This is the visible top of a window robot's handle, under the user's palm. It closes the handle, keeps a start button captive and shows a light. The pull on the handle goes through the base below. Datum: the seam with the base, at the handle's centre; y runs along the handle.

- Base: round-ended, 42.4 × 174.4 mm, with a lip round its edge, 39.6 × 171.6 mm outside and at most 3.6 mm wide, that rises 1.2 mm.
- Screws of 2.2 mm, whose tips end level with the seam, come up from below at (±8, 47.5), through a circuit board whose top is 6.4 mm below the seam, and at (0, −52.6), where the base's post ends 8 mm below it.
- Button: 30.5 mm across at y 64. Catches 15.25 mm from its centre hold it in: the one toward the handle's middle reaches 0.75 mm above the seam, the other three 2.35 mm.
- Light guide: 2.6 × 12 mm at y 35.
- At most 18 mm above the seam. Splashes.
- 60,000 a year.

It is a shallow lid in moulded ABS, with a polished cavity because this face is seen and touched. The outline is 44.2 × 176.2 mm, slightly over the base, and its walls fit round the lip with 0.2 mm to spare.

The top is 5.5 mm above the seam, with a 2.6 mm edge radius and a hollow 2.6 mm deep for the palm. The hollow brings the roof down to 1.8 mm in the middle, with its underside at 1.1 mm. Toward the edges the underside steps up to 2.7 mm. That makes room for the lip, which stands 0.1 mm higher than the middle's underside, and for the button's three high catches, while the low one sits under the middle. All four have 0.35 mm of play. The roof is thinnest just outside the step, at 1.3 mm.

Three bosses reach down for the screws. The two at y 47.5 end on the board and clamp it against the base, so it needs no screws of its own. The openings leave 0.25 mm round the button and 0.05 mm round the light guide, which is glued. The gap round the button is open, so the cover doesn't keep splashes off the board. The board's designer is therefore asked to lacquer both its faces, except where it is clamped, and to fit a sealed switch, 6 × 6 mm and 7.3 mm high like the plain one, so that the button keeps its height and its play.

The model, in FreeCAD:

```python
"""Handle cover. The seam with the base is at z = 76.5; x and y start at the handle's centre."""

import math
import FreeCAD as App
import Part
from FreeCAD import Vector

DRAFT = 0.6


def pair(x, y):
    return [(x, y), (-x, y)]


def lean(height, angle=DRAFT):
    return abs(height) * math.tan(math.radians(angle))


PILOT_S = 1.75
BOSS_S = 4.6
BOARD_T = 1.6
HANDLE_W, HANDLE_L, HANDLE_Z, HANDLE_TOP, DISH = 44, 176, 76.5, 82, 2.6
BUTTON_Y, BUTTON_D, LIGHT_Y, LIGHT_L, LIGHT_W = 64, 30.5, 35, 12, 2.6
GRIP_SCREWS = [*pair(8, 47.5), (0, -52.6)]
KEY_BOARD_Z = 68.5
COVER_CEILING = HANDLE_TOP - DISH - 1.8
COVER_RISE = 1.6


def oval(w, l, z0, z1, at=(0, 0)):
    """Round-ended, w along x and l along y."""
    r, straight = w / 2, (l - w) / 2
    a, b = Vector(r, -straight, 0), Vector(r, straight, 0)
    c, d = Vector(-r, straight, 0), Vector(-r, -straight, 0)
    wire = Part.Wire([
        Part.LineSegment(a, b).toShape(),
        Part.Arc(b, Vector(0, l / 2, 0), c).toShape(),
        Part.LineSegment(c, d).toShape(),
        Part.Arc(d, Vector(0, -l / 2, 0), a).toShape(),
    ])
    wire.translate(Vector(at[0], at[1], z0))
    return Part.Face(wire).extrude(Vector(0, 0, z1 - z0))


def screw_boss(body, at, z0, z1, depth):
    """Bosses from z0 to their tips at z1, with pilot holes for thread-forming screws."""
    for x, y in at:
        tip = Vector(x, y, z1)
        boss = Part.makeCone(BOSS_S / 2, BOSS_S / 2 + lean(z0 - z1), z0 - z1, tip)
        pilot = Part.makeCone(PILOT_S / 2, PILOT_S / 2 - lean(depth), depth, tip)
        lead_in = Part.makeCone(PILOT_S / 2 + 0.3, PILOT_S / 2 - 0.1, 0.4, tip)
        body = body.fuse(boss).cut(pilot).cut(lead_in)
    return body


def shell(rounding):
    """The handle's drafted top with its rounded rim and shallow hollow, solid down to the seam."""
    half, straight = HANDLE_W / 2 - 3.2, (HANDLE_L - HANDLE_W) / 2
    foot = (HANDLE_W + 0.2) / 2
    draft = math.radians(DRAFT)

    # centre of the rim's rounding
    cz = HANDLE_TOP - rounding
    cx = foot - lean(cz - HANDLE_Z) - rounding / math.cos(draft)

    def rim(side):
        """The edges from the seam up to the hollow."""
        def on_arc(angle):
            return Vector(side * (cx + rounding * math.cos(angle)), 0, cz + rounding * math.sin(angle))

        low, middle, high = on_arc(draft), on_arc((draft + math.pi / 2) / 2), on_arc(math.pi / 2)
        return [
            Part.LineSegment(Vector(side * foot, 0, HANDLE_Z), low).toShape(),
            Part.Arc(low, middle, high).toShape(),
            Part.LineSegment(high, Vector(side * half, 0, HANDLE_TOP)).toShape(),
        ]

    radius = (half ** 2 + DISH ** 2) / (2 * DISH)
    turn = math.asin(half / radius) / 2
    seam = Vector(0, 0, HANDLE_Z)
    bottom = Vector(0, 0, HANDLE_TOP - DISH)
    dish_mid = Vector(radius * math.sin(turn), 0, HANDLE_TOP - DISH + radius * (1 - math.cos(turn)))
    left, right = Vector(-half, 0, HANDLE_TOP), Vector(half, 0, HANDLE_TOP)

    middle = Part.Face(Part.Wire([
        *rim(1),
        Part.Arc(right, bottom, left).toShape(),
        *reversed(rim(-1)),
        Part.LineSegment(Vector(-foot, 0, HANDLE_Z), Vector(foot, 0, HANDLE_Z)).toShape(),
    ]))
    middle.translate(Vector(0, -straight, 0))
    middle = middle.extrude(Vector(0, 2 * straight, 0))

    end = Part.Face(Part.Wire([
        *rim(1),
        Part.Arc(right, dish_mid, bottom).toShape(),
        Part.LineSegment(bottom, seam).toShape(),
        Part.LineSegment(seam, Vector(foot, 0, HANDLE_Z)).toShape(),
    ]))
    end.translate(Vector(0, straight, 0))
    end = end.revolve(Vector(0, straight, 0), Vector(0, 0, 1), 180)
    return middle.multiFuse([end, end.mirror(Vector(0, 0, 0), Vector(0, 1, 0))]).removeSplitter()


ceiling = COVER_CEILING
cover = shell(2.6)
hollow = oval(HANDLE_W - 4, HANDLE_L - 4, HANDLE_Z, ceiling + COVER_RISE)
hollow = hollow.cut(oval(25, HANDLE_L - 19, ceiling, ceiling + COVER_RISE))
cover = cover.cut(hollow)
cover = screw_boss(cover, GRIP_SCREWS[:2], ceiling, KEY_BOARD_Z + BOARD_T, 7.5)
cover = screw_boss(cover, GRIP_SCREWS[2:], ceiling, KEY_BOARD_Z, 9)
cover = cover.cut(Part.makeCylinder((BUTTON_D + 0.5) / 2, HANDLE_TOP - ceiling, Vector(0, BUTTON_Y, ceiling)))
cover = cover.cut(oval(LIGHT_W + 0.1, LIGHT_L + 0.1, ceiling, HANDLE_TOP, (0, LIGHT_Y)))

result = cover.removeSplitter()
Part.show(result)
```
